- Cross frame in the tail of a small drone's fuselage. It carries the motor controller and ties two lengthwise webs to the skins.
- Datum: centre line, and the level where upper and lower skin meet.
- Skins: their inner faces lie about 38 mm above and 48 mm below the datum at the middle; the section curve is supplied.
- Webs: 3 mm thick, upright, middles 41.5 mm to each side. Each has a slot open at the bottom that ends 3.9 mm below the datum. The frame comes up from below.
- Controller: 66 x 26 mm, 48 g, two M3 screws 58 mm apart, 11 mm below the datum, on the front face. A 7 g brake unit of 28 x 14 mm sits 33 mm below the datum.
- Cooling air from a 690 mm² inlet, three 3 mm motor leads and the motor's 1.6 mm sensor lead must pass above the controller.
- Up to 138 m/s² as the parachute opens; damp air.
- 200 a year.

The load is small: 55 g at 138 m/s² is 7.6 N. Stiffness and a good glue edge matter more, so 3 mm plywood, laser-cut, does the job, and the laser follows the skin's curve at no extra cost.

The frame fills the section and runs 6 mm past the middle of each web. Two slots, 3.2 mm wide and open at the top, end 4.1 mm below the datum. They meet the webs' own slots, so the pieces cross at half height and locate each other before gluing.

Two 3.4 mm holes take the controller's screws. They keep 11 mm of wood to the web slots.

Above them is a window of 48 x 18 mm with 7 mm corners. It opens about 820 mm². The four leads take 23 mm² of that, so the frame stays wider than the 690 mm² inlet and does not choke the air.

CAD program (build123d, mm):

```python
"""Tail frame. Carries the motor controller; the cooling air and the motor's leads leave above it. From the datum, X points left, Y up and Z forward."""

import math
from bisect import bisect
from functools import cache
from itertools import accumulate
from build123d import *

MID = 217  # parting plane of the body shells
BODY_WALL = 1.1
GLUE = 0.1  # bond line between a frame and a skin
BODY = [(30, 19, 20, 19, 18, 2.0, 50, 50), (60, 19, 20, 19, 18, 2.0, 120, 140), (100, 22, 24, 22, 23, 2.1, 250, 400),
        (150, 27, 31, 27, 35, 2.2, 700, 1800), (220, 35, 40, 35, 49, 2.3, 1400, 4500), (300, 44, 48, 45, 58, 2.4, 2100, 7500),
        (380, 52, 55, 55, 65, 2.5, 2500, 9000), (460, 58, 60, 59, 68, 2.5, 2600, 8500), (540, 62, 64, 55, 66, 2.5, 2500, 5000),
        (600, 64, 65, 49, 62, 2.5, 1700, 2200), (650, 65, 65, 42, 56, 2.5, 500, 800)]
SPINE_FULLNESS, CHEEK_DEPTH = 1.8, 16
FOIL = [(0, 0, 0), (0.02, 11, 9), (0.08, 22, 15), (0.2, 32, 20), (0.35, 35, 22), (0.55, 31, 20), (0.75, 21, 14), (0.9, 10, 7), (1, 1.5, 1.5)]
TE_R = FOIL[-1][1]
ROOT_X, ROOT_Y, ROOT_CHORD, SEAM_ANGLE = 239, 199, 302, 7.6  # trailing edge at the wing joint
CENTRE_SPAN, CENTRE_TE, CENTRE_LE, CENTRE_FOIL = 170, 122, 611, (1.26, 1.42)  # the wing's edges and thickness this far inboard of the joint
PLY = 3
SLOT_PLAY = 0.2
KEEL_Y = 41.5
HALVING = -4
TAIL_FRAME_X = 215
CLEAR_M3 = 3.4
CONTROLLER_Z, CONTROLLER_PITCH = 206, 58
UP, DOWN = 1, -1  # the side of the parting plane


def sin(degrees):
    return math.sin(math.radians(degrees))


def cos(degrees):
    return math.cos(math.radians(degrees))


def tan(degrees):
    return math.tan(math.radians(degrees))


def spline(xs, ys):
    """The batten curve through these points, as a function."""
    h = [b - a for a, b in zip(xs, xs[1:])]
    lean, bend = [0.0], [0.0]
    for k in range(1, len(h)):
        pivot = 2 * (h[k - 1] + h[k]) - h[k - 1] * lean[-1]
        lean.append(h[k] / pivot)
        bend.append((6 * ((ys[k + 1] - ys[k]) / h[k] - (ys[k] - ys[k - 1]) / h[k - 1]) - h[k - 1] * bend[-1]) / pivot)
    bend.append(0.0)
    for k in range(len(h) - 1, 0, -1):
        bend[k] -= lean[k] * bend[k + 1]

    def value(x):
        k = min(max(bisect(xs, x) - 1, 0), len(h) - 1)
        t = (x - xs[k]) / h[k]
        return ys[k] * (1 - t) + ys[k + 1] * t - h[k] ** 2 * t * (1 - t) * ((2 - t) * bend[k] + (1 + t) * bend[k + 1]) / 6
    return value


def fair(stations, rows):
    """The row at any station, faired through a table's rows."""
    columns = [spline(stations, column) for column in zip(*rows)]
    return cache(lambda at: [column(at) for column in columns])


def curve(points):
    return Edge.make_spline([Vector(p) for p in points], parameters=list(range(len(points))))


def closed(*runs):
    """A wire of curves through each run of points, joined by straight lines."""
    edges = []
    for run, after in zip(runs, runs[1:] + runs[:1]):
        if len(run) > 1:
            edges.append(curve(run))
        if (Vector(run[-1]) - Vector(after[0])).length > 1e-6:
            edges.append(Edge.make_line(run[-1], after[0]))
    return Wire(edges)


ORDINATE = {side: spline([math.sqrt(r[0]) for r in FOIL], [r[column] for r in FOIL]) for side, column in ((UP, 1), (DOWN, 2))}
BODY_ROW = fair([r[0] for r in BODY], [r[1:] for r in BODY])


def foil(side, share, chord, thick):
    """Height of the airfoil at a share of its chord, with a round trailing edge."""
    return (thick * ORDINATE[side](math.sqrt(share)) + (1 - thick) * TE_R * share) * math.sqrt(1 - math.exp(2 * (share - 1) * chord / TE_R))


def blend(a, b, width):
    return max(a, b) + max(1 - abs(a - b) / width, 0) ** 3 * width / 6


def body_square(side, x, y):
    """The square of the body's height, below 0 beyond its edge: spine or belly, blended into the wing."""
    half, high, belly_half, deep, full, upper_blend, lower_blend = BODY_ROW(x)
    inboard = (ROOT_Y + (x - ROOT_X) * tan(SEAM_ANGLE) - y) / CENTRE_SPAN
    root_le = ROOT_X + ROOT_CHORD * cos(SEAM_ANGLE)
    te, le = ROOT_X + (CENTRE_TE - ROOT_X) * inboard, root_le + (CENTRE_LE - root_le) * inboard
    thick = 1 + (CENTRE_FOIL[side < 0] - 1) * inboard
    if x > le:
        wing = (le - x) / (le - te) * (thick * ORDINATE[side](0.01) / 0.01) ** 2
    elif x < te:
        wing = 2 * TE_R * (x - te) - (x - te) ** 2 / 2
    else:
        wing = foil(side, (le - x) / (le - te), le - te, thick) ** 2
    wing -= max(-inboard * CENTRE_SPAN - 3, 0) ** 3 / 250  # closes the loft outboard of the joint
    if side == UP:
        return blend(high ** 2 * (1 - (y / half) ** max(SPINE_FULLNESS, 4 - full)), wing, upper_blend)
    cheek = CHEEK_DEPTH ** 2 * (1 - (y / half) ** 2)
    return blend(deep ** 2 * (1 - (y / belly_half) ** full), blend(wing, cheek, min(lower_blend, 300)), lower_blend)


@cache
def body_edge(side, x):
    """Half width at which this side's surface runs out."""
    inside, outside = 0, 330
    for _ in range(36):
        y = (inside + outside) / 2
        inside, outside = (y, outside) if body_square(side, x, y) > 0 else (inside, y)
    return inside


def body_width(side, x):
    """Half width of a shell's rim: along the fuselage the lower follows the upper."""
    own = body_edge(side, x)
    return own + (body_edge(UP, x) - own) * min(max((180 - own) / 60, 0), 1)


def body_height(side, x, y):
    near = [(math.floor(x), 1 - x % 1), (math.floor(x) + 1, x % 1)]
    shift = sum(share * (body_edge(side, at) - body_width(side, at)) * (abs(y) / body_width(side, at)) ** 3 for at, share in near)
    return math.sqrt(max(body_square(side, x, abs(y) + shift), 0))


def within(height, side, x, y, depth):
    """Height of the surface that lies depth inside a skin: the lowest place of a ball that rolls on it."""
    def rest(dx, dy):
        return height(side, x + dx, y + dy) - math.sqrt(max(depth ** 2 - dx ** 2 - dy ** 2, 0))
    gx, gy = (height(side, x - 0.5, y) - height(side, x + 0.5, y)), (height(side, x, y - 0.5) - height(side, x, y + 0.5))
    steep = math.hypot(gx, gy) + 1e-9
    return min(rest(gx / steep * depth * sin(a), gy / steep * depth * sin(a)) for a in range(0, 91, 6))


def across(x):
    return Location(Plane((x, 0, MID), x_dir=(0, 1, 0), z_dir=(1, 0, 0)))


CONTROLLER_SCREWS = [(way * CONTROLLER_PITCH / 2, CONTROLLER_Z) for way in (-1, 1)]
BODY_SKIN = (body_height, BODY_WALL + GLUE, Pos(0, 0, MID))


def room(skin, place, thick):
    """For a flat piece that stands in a skin: how far it may reach up or down at each X."""
    height, depth, frame = skin
    plane = Plane(frame.inverse() * place)
    faces = [plane.origin + plane.z_dir * t for t in (-thick / 2, thick / 2)]
    return cache(lambda side, s: min(within(height, side, p.X + plane.x_dir.X * s, p.Y + plane.x_dir.Y * s, depth) for p in faces))


def outline(reach, first, last, least=1.5, pitch=4):
    """The face that fills this room from first to last, or to where the skins close in."""
    ends = []
    for end in (first, last):
        good = (first + last) / 2
        for _ in range(16):
            good, end = (end, end) if min(reach(UP, end), reach(DOWN, end)) > least else ((s, end) if min(reach(UP, s := (good + end) / 2), reach(DOWN, s)) > least else (good, s))
        ends.append(good)
    fine, runs = [ends[0] + (ends[1] - ends[0]) * (1 - cos(180 * k / 120)) / 2 for k in range(121)], []
    for side in (UP, DOWN):
        run = [0, *accumulate(math.hypot(b - a, reach(side, b) - reach(side, a)) for a, b in zip(fine, fine[1:]))]
        count = round(run[-1] / pitch)
        spots = [fine[i := bisect(run, r := run[-1] * k / count) - 1] + (fine[i + 1] - fine[i]) * (r - run[i]) / (run[i + 1] - run[i]) for k in range(count)]
        runs.append([(s, side * reach(side, s), 0) for s in [*spots, ends[1]]][::-side])
    return Face(closed(*runs))


def notch(x0, x1, y0, y1, corner=0, mode=Mode.SUBTRACT):
    with Locations(((x0 + x1) / 2, (y0 + y1) / 2)):
        RectangleRounded(abs(x1 - x0), abs(y1 - y0), corner, mode=mode) if corner else Rectangle(abs(x1 - x0), abs(y1 - y0), mode=mode)


def slot(x, y, wide, high):
    """Takes a tab or a crossing web of this size."""
    notch(x - (wide + SLOT_PLAY) / 2, x + (wide + SLOT_PLAY) / 2, y - (high + SLOT_PLAY) / 2, y + (high + SLOT_PLAY) / 2)


def holes(diameter, *places):
    with Locations(*places):
        Circle(diameter / 2, mode=Mode.SUBTRACT)


def keel_slots():
    for y in (-KEEL_Y, KEEL_Y):
        slot(y, HALVING + 50, PLY, 100)


with BuildPart() as part:
    with BuildSketch():
        add(outline(room(BODY_SKIN, across(TAIL_FRAME_X), PLY), -KEEL_Y - 6, KEEL_Y + 6, pitch=3))
        keel_slots()
        holes(CLEAR_M3, *((y, z - MID) for y, z in CONTROLLER_SCREWS))
        notch(-24, 24, 4, 22, 7)
    extrude(amount=PLY / 2, both=True)

result = part.part
```
